We need the housing that holds a delivery cart's drive wheel bearings on its suspension arm. All distances run outward from the arm's outer face.

- Arm: 20 thick, bore 50. A gearbox pilot fills the bore from -20 to -17. Four M5 screws on a 70 circle pass from outside through the arm into the gearbox.
- Bearings 20 x 47 x 14: at -3 to 11 and 23 to 37, with 12 mm spacer rings between them and inboard. Wave springs push the stack outward with 430 N.
- Lip seal 25 x 42 x 7, outboard of the bearings.
- A guard sleeve needs a 56 mm seat from 36 to 46. The turning hub starts at 47.
- Wheel load: 550 N at 41, with 300 N sideways at the tread, 85 mm from the axis.
- Room inside the wheel: 130 mm diameter.

Floors are mopped. 600 a year.

The two bearings must share one true bore, square to the arm. I turn the housing from 6061-T6 bar and cut spigot, flange face and bearing seat in one chucking; nose and seal seat follow.

The 49.96 mm spigot centres it in the arm and stops 1 mm short of the gearbox pilot. The bore is 46.99 mm, a light press on the outer rings. It ends in a 2 mm shoulder at 37. The springs hold the stack there with 430 N, more than the 300 N side load. The same shoulder backs the seal in its 42 mm seat.

The outer bearing sees 550 x 37 / 26 + 300 x 85 / 26 = 1.8 kN, so the wall round it is 4.5 to 5.5 mm. The flange is 84 mm across and 8 mm thick, which seats the screw heads fully beside the 58 mm body.

The model, in FreeCAD:

```python
"""Bearing housing. Z runs outward along the wheel's axis from the cart's middle; the arm's outer face, the brief's zero, lies at Z = 190."""

import math

import FreeCAD as App
import Part
from FreeCAD import Vector

CLEAR = {3: 3.4, 4: 4.5, 5: 5.5, 6: 6.6, 8: 9}


def square(dx, dy, x=0, y=0):
    return [(x + i * dx / 2, y + k * dy / 2) for k in (-1, 1) for i in (1, -1)]


ARM_X = 180
ARM_T = 20
ARM_IN, ARM_OUT = ARM_X - ARM_T / 2, ARM_X + ARM_T / 2
PILOT = 50
FLANGE_CIRCLE = 70
BEARING, BEARINGS_X, SEAL = (20, 47, 14), (187, 213), (25, 42, 7)  # 6204 bearings, DIN 3760 lip seal
HOUSING_END, HOUSING_NOSE, HOUSING_FLANGE = 236, (56, 226), (84, 8)
PILOT_H = 3


def sin(degrees):
    return math.sin(math.radians(degrees))


def turned(profile):
    """A solid about Z from its (radius, z) outline."""
    points = [Vector(r, 0, z) for r, z in profile]
    face = Part.Face(Part.makePolygon(points + points[:1]))
    return face.revolve(Vector(0, 0, 0), Vector(0, 0, 1), 360)


FLANGE_HOLES = square(FLANGE_CIRCLE * sin(45), FLANGE_CIRCLE * sin(45))
SHOULDER_X = BEARINGS_X[1] + BEARING[2]
HOUSING_BORE = BEARING[1] - 0.01


def housing_profile():
    spigot, bore, seal, (nose, step), (flange, thick) = PILOT / 2 - 0.02, HOUSING_BORE / 2, SEAL[1] / 2, HOUSING_NOSE, HOUSING_FLANGE
    start, seat = ARM_IN + PILOT_H + 1, HOUSING_END - SEAL[2]
    return [
        (bore + 0.3, start), (spigot - 0.3, start), (spigot, start + 0.3), (spigot, ARM_OUT), (flange / 2, ARM_OUT),
        (flange / 2, ARM_OUT + thick), (nose / 2 + 1, ARM_OUT + thick),
        (nose / 2 + 1, step), (nose / 2, step), (nose / 2, HOUSING_END - 0.5), (nose / 2 - 0.5, HOUSING_END),
        (seal + 0.5, HOUSING_END), (seal, HOUSING_END - 1), (seal, seat), (19, seat), (19, SHOULDER_X), (bore, SHOULDER_X), (bore, start + 0.3),
    ]


housing = turned(housing_profile())
holes = [
    Part.makeCylinder(CLEAR[5] / 2, HOUSING_FLANGE[1] + 2, Vector(x, y, ARM_OUT - 1))
    for x, y in FLANGE_HOLES
]
housing = housing.cut(holes)

result = housing
Part.show(result)
```
